An air dryer's sheet-metal housing is open at the top, and its pipe fittings stick out behind. One cover should close the top and shelter the fittings.

Datum: left outer face (x 0), front face (y 0), top plane (z 0, up).

- Side panels: inner faces at x 1.2 and 385.8, running back to y 448. Each has 5.5 holes at y 25 and 382, z -25, for screws driven from outside, over washers whose teeth bite through the paint.
- Front panel: top edge at z -2.4; this raw edge must not show. Its sides are folded back along the side panels, to y 14 and as high as the front.
- Rear wall: at y 357, from x 3 to 384, top at z -1.2.
- Fittings behind it reach y 430; only a valve's handle, when open, and the air pipe, which runs back to y 564 at z -60, may stand out further.
- It comes off for service, and has to be earthed through its screws.
- Workshop air, dust and the odd splash from above.
- 1,500 a year.

No opening in the top but a gap at each corner, and a fold down on all four sides: elsewhere splashes run off, and the sheet keeps flat without ribs. I use 1.21 DC01, laser-cut, folded and powder-coated.

The lid fits between the side panels, 384.6 wide. Its side flanges are 36 deep, so that the screw line at 25 down has metal below it, and carry four press-in M5 nuts; the fitter needs no hand inside. The nuts are masked from the powder so that the screws make contact.

In front, a 12 lip hangs over the front panel and hides its edge, all but the last 0.3 at each end. At the back the lid runs on to y 448, 18 beyond the fittings, and ends in a 20 lip. The side flanges stop short of both lips, so the four corners fold freely and need no welding.

The lip and the top behind it are 384 wide as far back as y 15.5, with a 0.5 slit left before each side flange so that it still folds. If they ended where the side flanges' bends begin, they would be only 379.7 wide, and a 2.4 gap beside each side panel would let splashes in and show the front panel's raw edge. The slit and 0.3 beside each panel stay open; a drop that creeps through runs down the panel's inner face. The back corners keep the 2.4 gap, from y 444 to 448; it lies 14 behind the fittings and drips outside the housing, so it can stay.

The part in build123d (millimetres):

```python
"""Dryer lid."""

from itertools import pairwise
from build123d import *

RIGHT, BACK, UP = Vector(1, 0, 0), Vector(0, 1, 0), Vector(0, 0, 1)
LEFT, FORE, DOWN = -RIGHT, -BACK, -UP
SIDE = Plane.YZ
FRONT = Plane.XZ
CUT = Mode.SUBTRACT


def on(point, way, x=None):
    """A place at point, with its z along way and its x along x."""
    return Plane(point, x_dir=x or (BACK if abs(way.X) > 0.9 else RIGHT - way * way.X), z_dir=way).location


def behind(place, depth):
    """A nut on the far side of what lies under place."""
    return place * on((0, 0, -depth), DOWN)


def screws(table, *keys):
    return [place for key in keys or table for place in table[key]]


CLINCH = {5: (6.4, 8.7, 2), 6: (8.7, 11, 4)}  # self-clinching nuts: hole, body and height
NUT_HOLE = CLINCH[5][0]
DECK_X0 = -535
DECK_Z = 610
CAB_W = 693
CAB_H = 750
PANEL_T = 1.21
TRAY_T = 1.52
CAB_X1, ROOF_Z, FLOOR_Z = DECK_X0 + CAB_W, DECK_Z + CAB_H, DECK_Z + TRAY_T
JAMB_Y = -250
REAR_Y = 268.5
HINGE_X = 0
HINGE_Y = -277.5
HINGES_Z = (688, 1258)
HINGE_L = 48
LEAF_T = 3
SIDE_SCREW_Y, SIDE_SCREW_Z = 233, 1242
CONTROL_X = 74
CUBICLE_X0, CUBICLE_D = -8, 150
CUBICLE_Y = JAMB_Y + CUBICLE_D - PANEL_T
RAILS_Z = (810, 1030, 1175)
TRANSFORMER_Z = 1285
SUPPLY_X = 86
ENTRY_Z = 677
MAINS_FLANGE_T = 3
ISOLATOR_X = -70
DUCT_X1 = -400
DUCT_Y0 = -140
HATCH_X = -465
HATCH_Z = 910
HATCH_SCREW_Y = 248
WEB_X = -320
DRIVE_Y = 80
FRAME_HALF = 145
MOUNT_H = 30
FRAME_Z = FLOOR_Z + MOUNT_H
GUARD_X0 = DUCT_X1 + 4 - WEB_X
GUARD_X1 = -10
GUARD_H = 510
DRYER_X0, DRYER_Y0, DRYER_W, DRYER_D, DRYER_H, PLINTH_H = 196, -268, 387, 358, 480, 10
HOOD_D = 448
LID_LIP = 12
LID_PLAY, LID_SLIT = 0.3, 0.5  # beside the side panels, and before the side flanges
SKIN_T, PLINTH_T = PANEL_T, TRAY_T
SOLE_SCREW = 18
DRYER_REAR_Y = DRYER_D - SKIN_T
GRILLE_X = 177
GRILLE_W = 268
LID_SCREWS_Y, LID_SCREW_Z, LID_WASHER = (25, 382), 455, (5.1, 16.2, 1.2)  # NF E 25-511 L
TERMINAL_LUG_X = 18
TERMINAL_LUG_T = 2
COIL_Z = 137
SHROUD_Y = 80
BLOWER_Y = 160
CORE_X = 110
STAND_T = 2.66
STAND_HALF = 64
STAND_FOOT = (-247, -25.5)
STAND_SCREW_X = 48
OPENING_Z = (98, 236)
REAR = Pos(DECK_X0, REAR_Y, DECK_Z)
HINGES = [Pos(HINGE_X, HINGE_Y, z) for z in HINGES_Z]
RAILS = [on((CONTROL_X, CUBICLE_Y, z), FORE) for z in RAILS_Z]
TRANSFORMER = on((CONTROL_X, CUBICLE_Y, TRANSFORMER_Z), FORE)
FRAME = Pos(WEB_X, DRIVE_Y, FRAME_Z)
HATCH = on((HATCH_X, DUCT_Y0 - PANEL_T, HATCH_Z), FORE)
GUARD, REAR_GUARD = (FRAME * Pos(0, y, 0) for y in (-FRAME_HALF, FRAME_HALF))
DRYER = Pos(DRYER_X0, DRYER_Y0, DECK_Z)
DRYER_REAR = DRYER * Pos(0, DRYER_REAR_Y, 0)
DRYER_LID = DRYER * Pos(0, 0, DRYER_H)
CONDENSER = DRYER * Pos(GRILLE_X, 0, 0)
BLOWER_FOOT = DRYER * Pos(GRILLE_X, BLOWER_Y, PLINTH_H)
STAND, DRAIN_COVER = DRYER_REAR * Pos(CORE_X, -SKIN_T, PLINTH_H), DRYER_REAR * on((CORE_X, 0, sum(OPENING_Z) / 2), BACK)
DRYER_TERMINALS = DRYER * Pos(90, 208, PLINTH_H)
MAINS_INLET = on((SUPPLY_X, REAR_Y, ENTRY_Z), BACK)
RIM_Z, RAIL_SCREW_Z = DECK_Z + 18, ROOF_Z - 42
PANEL_SCREWS = {
    "rails": [rail * Pos(x, 0, 1) for rail in RAILS for x in (-50, 50)],
    "transformer": [TRANSFORMER * Pos(x, y, 2) for x in (-28, 28) for y in (-38, 38)],
    "rear": [REAR * on((x, 0, RIM_Z - DECK_Z), BACK) for x in (60, CAB_W / 2, CAB_W - 60)],
    "mains inlet": [MAINS_INLET * Pos(x, y, MAINS_FLANGE_T) for x in (ISOLATOR_X - 36, 36) for y in (-24, 24)],
    "left rim": [on((DECK_X0, y, RIM_Z), LEFT) for y in (-SIDE_SCREW_Y, 0, SIDE_SCREW_Y - 20)],
    "left rear": [on((DECK_X0, 255, z), LEFT) for z in (910, SIDE_SCREW_Z)],
    "left duct": [on((DECK_X0, DUCT_Y0 - 13, z), LEFT) for z in (910, SIDE_SCREW_Z)],
    "right rim": [on((CAB_X1, y, RIM_Z), RIGHT) for y in (-70, SIDE_SCREW_Y)],
    "right jamb": [on((CAB_X1, -SIDE_SCREW_Y, SIDE_SCREW_Z), RIGHT)],
    "right front": [on((CAB_X1, -130, 830), RIGHT)],
    "right rear": [on((CAB_X1, SIDE_SCREW_Y, z), RIGHT) for z in (830, SIDE_SCREW_Z)],
    "jamb": [hinge * on((CUBICLE_X0 - LEAF_T, y, -HINGE_L / 4), LEFT) for hinge in HINGES for y in (36, 50)],
    "rail left": [on((DECK_X0, -SIDE_SCREW_Y, RAIL_SCREW_Z), LEFT)],
    "rail right": [on((CUBICLE_X0 - PANEL_T, JAMB_Y + 20, RAIL_SCREW_Z), LEFT)],
    "guard": [GUARD * on((x, -PANEL_T, GUARD_H - 14), FORE) for x in (GUARD_X0 + 14, GUARD_X1 - 24)],
    "hatch": [HATCH * Pos(x, y, PANEL_T) for x in (-25, 25) for y in (-HATCH_SCREW_Y, HATCH_SCREW_Y)],
    "roof rear": [Pos(x, REAR_Y - 13, ROOF_Z) for x in (-360, 110)],
    "roof left": [Pos(-480, JAMB_Y + 16, ROOF_Z)],
    "roof right": [Pos(110, JAMB_Y + 16, ROOF_Z)],
}
DRYER_SCREWS = {
    "front": [DRYER * Pos(x, SOLE_SCREW, PLINTH_H + SKIN_T) for x in (25, DRYER_W - 25)],
    "rear": [DRYER_REAR * Pos(x, -SOLE_SCREW, PLINTH_H + SKIN_T) for x in (25, DRYER_W / 2, DRYER_W - 55)],
    "stand foot": [STAND * Pos(-STAND_HALF - SOLE_SCREW, y, STAND_T) for y in (STAND_FOOT[0] + 40, STAND_FOOT[1] - 40)],
    "stand legs": [STAND * on((x, SKIN_T, 20), BACK) for x in (-STAND_SCREW_X, STAND_SCREW_X)],
    "drain cover": [DRAIN_COVER * Pos(x, y, SKIN_T) for x in (-STAND_SCREW_X, STAND_SCREW_X) for y in (-60, 60)],
    "grille left": [CONDENSER * on((-GRILLE_W / 2 - 2 * SKIN_T, 12, z), LEFT) for z in (COIL_Z - 60, COIL_Z + 60)],
    "grille right": [CONDENSER * on((GRILLE_W / 2 + 2 * SKIN_T, 12, z), RIGHT) for z in (COIL_Z - 90, COIL_Z + 90)],
    "condenser": [CONDENSER * Pos(x, SHROUD_Y + SOLE_SCREW, PLINTH_H + SKIN_T) for x in (-115, 115)],
    "blower": [BLOWER_FOOT * Pos(x, SOLE_SCREW, PLINTH_T) for x in (-22, 22)],
    "terminals": [DRYER_TERMINALS * Pos(x, 0, TERMINAL_LUG_T) for x in (-TERMINAL_LUG_X, TERMINAL_LUG_X)],
    "left": [DRYER * on((11, DRYER_D, z), BACK) for z in (50, 300)],
    "right": [DRYER * on((DRYER_W - 11, DRYER_D, z), BACK) for z in (50, 300)],
    "lid left": [DRYER * on((-LID_WASHER[2], y, LID_SCREW_Z), LEFT) for y in LID_SCREWS_Y],
    "lid right": [DRYER * on((DRYER_W + LID_WASHER[2], y, LID_SCREW_Z), RIGHT) for y in LID_SCREWS_Y],
}
SHEET_NUTS = {sheet: [behind(screw, grip) for grip, *keys in rows for screw in screws(table, *keys)] for sheet, table, *rows in (  # clinch nuts, by the sheet that holds them
    ("Base tray", PANEL_SCREWS, (PANEL_T + TRAY_T, "rear", "left rim", "right rim")),
    ("Rear panel", PANEL_SCREWS, (2 * PANEL_T, "left rear", "right rear", "roof rear"), (MAINS_FLANGE_T + PANEL_T, "mains inlet")),
    ("Top rail", PANEL_SCREWS, (2 * PANEL_T, "rail left", "roof left")),
    ("Cubicle", PANEL_SCREWS, (1 + PANEL_T, "rails"), (2 + PANEL_T, "transformer"), (2 * PANEL_T, "right front", "roof right")),
    ("Door frame", PANEL_SCREWS, (LEAF_T + 2 * PANEL_T, "jamb"), (3 * PANEL_T, "right jamb", "rail right")),
    ("Fan duct", PANEL_SCREWS, (2 * PANEL_T, "left duct", "hatch")),
    ("Rear belt guard", PANEL_SCREWS, (2 * PANEL_T, "guard")),
    ("Dryer base", DRYER_SCREWS, (SKIN_T + PLINTH_T, "front", "rear", "condenser"), (2 * PLINTH_T, "blower"), (TERMINAL_LUG_T + PLINTH_T, "terminals"), (STAND_T + PLINTH_T, "stand foot")),
    ("Exchanger stand", DRYER_SCREWS, (SKIN_T + STAND_T, "stand legs"), (2 * SKIN_T + STAND_T, "drain cover")),
    ("Dryer rear", DRYER_SCREWS, (2 * SKIN_T, "left", "right")),
    ("Dryer lid", DRYER_SCREWS, (LID_WASHER[2] + 2 * SKIN_T, "lid left", "lid right")),
    ("Condenser frame", DRYER_SCREWS, (2 * SKIN_T, "grille left", "grille right")),
)}


def level(plane, at):
    """SIDE or FRONT, moved to that x or y."""
    return plane.offset(at * sum(plane.z_dir))


def pad(sketch, plane, start, end, mode=Mode.ADD):
    extrude(sketch, amount=end - start, dir=plane.z_dir * sum(plane.z_dir), mode=mode)


def turned(profile, places=(Location(),), mode=Mode.ADD):
    """A closed profile of (diameter, z) or (diameter, z, corner radius), revolved about the z of each place."""
    with BuildSketch(FRONT) as section:
        Polygon(*((d / 2, z) for d, z, *_ in profile), align=None)
        for d, z, r in (corner for corner in profile if len(corner) == 3):
            fillet(section.vertices().sort_by_distance((d / 2, z))[0], r)
    solid = revolve(section.sketch, Axis.Z, mode=Mode.PRIVATE)
    add([place * solid for place in places], mode=mode)


def stepped(start, *steps, places=(Location(),), mode=Mode.ADD):
    """A round bar or bore from z = start, through steps of (diameter, z where it ends)."""
    starts = [start, *(z for _, z in steps)]
    turned([(0, start), *(p for (d, z1), z0 in zip(steps, starts) for p in ((d, z0), (d, z1))), (0, starts[-1])], places, mode)


def pierce(d, own, *groups, reach=4):
    """Holes for the screws or fittings of these groups, in the piece that stands at own."""
    stepped(-reach, (d, reach), places=[own.inverse() * place for group in groups for place in group], mode=CUT)


def folded(line, t, plane, start, end, r=None):
    """Sheet of thickness t on the left of line, bent at each corner to the inside radius r (or t), from start to end across the plane."""
    near, r = [Vector(*p) for p in line], r or t
    ways = [(b - a).normalized() for a, b in pairwise(near)]
    lefts = [UP.cross(way) for way in ways]
    mitres = [lefts[0], *((a + b) / (1 + a.dot(b)) for a, b in pairwise(lefts)), lefts[-1]]
    far = [p + mitre * t for p, mitre in zip(near, mitres)]
    with BuildSketch(level(plane, start)) as section:
        Polygon(*near, *far[::-1], align=None)
        for k, (a, b) in enumerate(pairwise(ways), 1):
            inner, outer = (far[k], near[k]) if a.cross(b).Z > 0 else (near[k], far[k])
            fillet(section.vertices().sort_by_distance(inner)[0], r)
            fillet(section.vertices().sort_by_distance(outer)[0], r + t)
    pad(section.sketch, plane, start, end)


def channel(u0, u1, base, rim):
    """The outside of a U from u0 to u1 whose floor lies at base and whose legs end at rim."""
    line = [(u0, rim), (u0, base), (u1, base), (u1, rim)]
    return line if rim > base else line[::-1]


with BuildPart() as lid:
    folded([(HOOD_D, -20), (HOOD_D, 0), (-SKIN_T, 0), (-SKIN_T, -LID_LIP)], SKIN_T, SIDE, 3 * SKIN_T, DRYER_W - 3 * SKIN_T)
    folded([(16 - LID_SLIT, 0), (-SKIN_T, 0), (-SKIN_T, -LID_LIP)], SKIN_T, SIDE, SKIN_T + LID_PLAY, DRYER_W - SKIN_T - LID_PLAY)  # closes the front corners
    folded(channel(SKIN_T, DRYER_W - SKIN_T, 0, -36), SKIN_T, FRONT, 16, HOOD_D - 4)
    pierce(NUT_HOLE, DRYER_LID, SHEET_NUTS["Dryer lid"])

result = lid.part
```
